An acrylic face plate, 39 mm wide at its foot, stands upright on a robot's deck and needs a support behind it. The two are joined on the bench, and the pair then slides onto the deck from the front.

In mm from the support's front face on the centre line, at deck level:

- Two M3 screws come up through the deck at 7.2 to each side, 8.6 back. Nothing can be held from above, so the support itself must take their threads.
- Hexagonal spacers, 5 across flats, stand at 14 to each side, 9.5 back.
- A circuit board lies 5 above the deck from 5.5 back.
- Slots in the plate, out to 12.9 each side and from 8.1 up, stay open.
- The plate's back has a recess for the support, 35.2 wide, 19.1 high from the deck and 0.5 deep, with top corners of radius 2. The support's front face lies on its floor.

A crash puts 50 N rearward on the plate, 26.3 up and as much as 37.3 off centre. Yearly quantity 1,000, for dry rooms.

An L of sheet does this: a leg to bond to the plate and a foot on the deck. I cut it by laser from 1.9 mm stainless steel 304 and bend it once, at an inside radius of one thickness. It needs no coating, and the foot is thick enough for nearly four turns of M3 thread.

The leg is 35 mm wide and 19 mm high. It is open in the middle, 26.4 mm wide from 7.8 mm up, so two arms rise beside the plate's slots. The foot narrows to 21.6 mm before it reaches the spacers and slides in between them with about 0.3 mm to spare on each side.

A central push of 50 N bends the foot with 1,315 N mm. At the screw holes 15.6 mm of width remains, which gives 140 MPa against a yield of about 205. The foot runs 4.9 mm past the screws, so each pulls 134 N. A hit off centre adds twist, and that needs a test.

The model, in build123d:

```python
"""Plate bracket."""

import math
from build123d import *

LEAD_IN = 0.3
M3 = 3
PLATE_Y = -53
PLATE_T = 4.5
BRACKET_T, BRACKET_W, BRACKET_H, BRACKET_CORNER_R = 1.9, 35, 19, 2  # bent at a radius of one thickness
BRACKET_GAP_W, BRACKET_GAP_Z = 26.4, 7.8  # it leaves the grille open
BRACKET_FOOT_W, BRACKET_FOOT_L, BRACKET_NECK_L = 21.6, 13.5, 6.5  # it slides in between the front spacers
RECESS_DEPTH = 0.5
BRACKET_Y = PLATE_Y + PLATE_T - RECESS_DEPTH
PLATE_SCREWS = [(7.2 * side, -40.4) for side in (1, -1)]


def vertices_at(sketch, *points):
    """The sketch's corners at these points and at their mirror images across x = 0."""
    return [v for v in sketch.vertices() if any(math.dist((abs(v.X), v.Y), p) < 0.01 for p in points)]


def both_sides(half):
    return half + [(-x, y) for x, y in reversed(half)]


def bracket_leg_outline():
    """Seen from the front, with y = 0 on the deck: an arm rises on each side of the grille."""
    with BuildSketch() as leg:
        Rectangle(BRACKET_W, BRACKET_H, align=(Align.CENTER, Align.MIN))
        with Locations((0, BRACKET_GAP_Z)):
            Rectangle(BRACKET_GAP_W, BRACKET_H, align=(Align.CENTER, Align.MIN), mode=Mode.SUBTRACT)
        fillet(vertices_at(leg, (BRACKET_W / 2, BRACKET_H), (BRACKET_GAP_W / 2, BRACKET_H)), BRACKET_CORNER_R)
        fillet(vertices_at(leg, (BRACKET_GAP_W / 2, BRACKET_GAP_Z)), BRACKET_T / 2)
    return leg.sketch


def bracket_foot_outline():
    """Seen from above, with y = 0 on the plate."""
    neck, heel = (BRACKET_FOOT_W / 2, BRACKET_NECK_L), (BRACKET_FOOT_W / 2, BRACKET_FOOT_L)
    with BuildSketch() as foot:
        Polygon(*both_sides([(BRACKET_W / 2, 0), (BRACKET_W / 2, 2 * BRACKET_T + LEAD_IN), neck, heel]), align=None)
        fillet(vertices_at(foot, neck, heel), BRACKET_CORNER_R)
    return foot.sketch


t, leg, foot = BRACKET_T, bracket_leg_outline(), bracket_foot_outline()
with BuildPart() as bracket:
    with BuildSketch(Plane.YZ) as profile:
        Polygon((0, 0), (BRACKET_FOOT_L, 0), (BRACKET_FOOT_L, t), (t, t), (t, BRACKET_H), (0, BRACKET_H), align=None)
        fillet(vertices_at(profile, (t, t)), t)
        fillet(vertices_at(profile, (0, 0)), 2 * t)
    extrude(amount=BRACKET_W / 2, both=True)
    extrude(foot, amount=BRACKET_H, mode=Mode.INTERSECT)
    extrude(Plane.XZ * leg, amount=-BRACKET_FOOT_L, mode=Mode.INTERSECT)
    with Locations(*[(x, y - BRACKET_Y) for x, y in PLATE_SCREWS]):
        Hole(M3 / 2)

result = bracket.part
```
